- Carries the upright axis on which a robot hand's thumb swings.
- Datum: floor of a pocket in the aluminium frame, on its centreline, at the height of the lower of two M2.5 screws that come through the frame. The upper screw is 5.6 mm higher. Both reach 3.8 mm past the floor.
- The pocket is 8.05 mm wide and 1 mm deep.
- Swing axis: vertical, 14.6 mm out from the floor, 3.7 mm to the thumb side.
- Two bushes, 4.53 mm across and 2.8 mm long with 0.6 mm collars, enter from above and below; collar seats at heights 3.6 and 10.8 mm.
- The thumb's yoke reaches round the axis with two jaws, at heights −1 to 2.95 and above 11.45 mm. Their cranks sweep a radius of 10.5 mm past the frame side. Between the jaws the yoke stays 5.4 mm from the axis.
- Loads: 1.56 N m tipping the top away from the frame or sideways, as the thumb swings; 150 N sideways at height 14.2 mm.
- One per hand, 1,000 a year. Indoors.

Everything hangs on one 4.5 mm bore that must run parallel to the frame, so I mill the block in one piece from 7075-T6. At 1,000 a year a casting would still need the same bore, seats and threads cut.

The nose round the bore has a 5 mm radius: 2.75 mm of wall, and 0.4 mm clear of the yoke. It is 7.2 mm high, which sets the bushes' centres 4.4 mm apart.

The foot is 8 mm wide and sits 1 mm deep in the pocket, so the pocket's sides keep sideways shear off the screws, though not the twist that comes with it. Below the nose a toe carries the lower screw. The lower crank passes 14.6 − 10.5 = 4.1 mm from the pocket's floor, so the toe is 3.9 mm thick, tapped right through. The upper thread is blind, 5.5 mm deep.

The toe ends 3 mm below the lower screw. Tipping about that edge puts 1,560 × 8.6 / (3² + 8.6²) = 160 N into the upper screw. The 150 N sideways comes through the swing axis, 14.6 mm out, and prises the foot up about one side, 4 mm from the screws: 150 × 14.6 / 4 = 548 N, or 274 N each. Simply added, that makes 434 N in the upper screw, 128 MPa on its 3.39 mm², which M2.5 carries easily.

CAD program (FreeCAD, mm):

```python
"""Thumb block, in the hand's axes: the brief's datum lies at (-16.8, -2.4, 52). Z is up, -X is the thumb side, and -Y, the palm side, leads out from the frame."""

import math

import FreeCAD as App
import Part
from FreeCAD import Vector

BUSH_D = 4.5
SWING_AXIS = Vector(-20.5, -17, 0)
BLOCK_LOW = 55.6
BLOCK_TOP = 62.8
BLOCK_R = 5
BLOCK_X, BLOCK_W, BLOCK_FOOT, BLOCK_FRONT, BLOCK_TOE, BLOCK_SINK, BLOCK_SCREWS = -16.8, 8, 49, -7.4, -6.3, 1, (52, 57.6)
FRAME_FRONT = -3.4
BLOCK_TAP = 5.5
BLOCK_BACK = FRAME_FRONT + BLOCK_SINK


def outline(*discs):
    """The face inside a belt that runs anticlockwise round discs (x, y, r); a negative r is a hollow."""
    def rim(disc, angle):
        x, y, r = disc
        return Vector(x + r * math.cos(angle), y + r * math.sin(angle), 0)

    runs = []
    for a, b in zip(discs, discs[1:] + discs[:1]):
        dx, dy = b[0] - a[0], b[1] - a[1]
        out = math.atan2(dy, dx) - math.acos((a[2] - b[2]) / math.hypot(dx, dy))
        runs.append((a, b, out))
    edges = []
    for (a, b, out), (_, _, following) in zip(runs, runs[1:] + runs[:1]):
        edges.append(Part.LineSegment(rim(a, out), rim(b, out)).toShape())
        if b[2] != 0:
            turn = (following - out) % (2 * math.pi)
            if b[2] < 0:
                turn -= 2 * math.pi
            edges.append(Part.Arc(rim(b, out), rim(b, out + turn / 2), rim(b, following)).toShape())
    return Part.Face(Part.Wire(edges))


def tapped(d, pitch, depth, place, direction):
    """A blind tapped hole from place along direction; the drill runs on under the thread."""
    thread = Part.makeCylinder(d / 2, depth, place, direction)
    drill = Part.makeCylinder((d - pitch) / 2, depth + 3 * pitch, place, direction)
    return thread.fuse(drill)


left, right = BLOCK_X - BLOCK_W / 2, BLOCK_X + BLOCK_W / 2
profile = outline(
    (left, BLOCK_BACK, 0),
    (left - 3, BLOCK_FRONT - 1, -3),
    (SWING_AXIS.x, SWING_AXIS.y, BLOCK_R),
    (right - 3, BLOCK_FRONT, 3),
    (right, BLOCK_BACK, 0),
)
block = profile.translated(Vector(0, 0, BLOCK_LOW)).extrude(Vector(0, 0, BLOCK_TOP - BLOCK_LOW))
toe = Part.makeBox(BLOCK_W, BLOCK_BACK - BLOCK_TOE, BLOCK_LOW - BLOCK_FOOT, Vector(left, BLOCK_TOE, BLOCK_FOOT))
part = block.fuse(toe).removeSplitter()

part = part.cut(Part.makeCylinder(BUSH_D / 2, 300, SWING_AXIS - Vector(0, 0, 150)))
part = part.cut(Part.makeCylinder(1.25, 12, Vector(BLOCK_X, BLOCK_BACK + 6, BLOCK_SCREWS[0]), Vector(0, -1, 0)))
part = part.cut(tapped(2.5, 0.45, BLOCK_TAP, Vector(BLOCK_X, BLOCK_BACK, BLOCK_SCREWS[1]), Vector(0, -1, 0)))

result = part.removeSplitter()
Part.show(result)
```
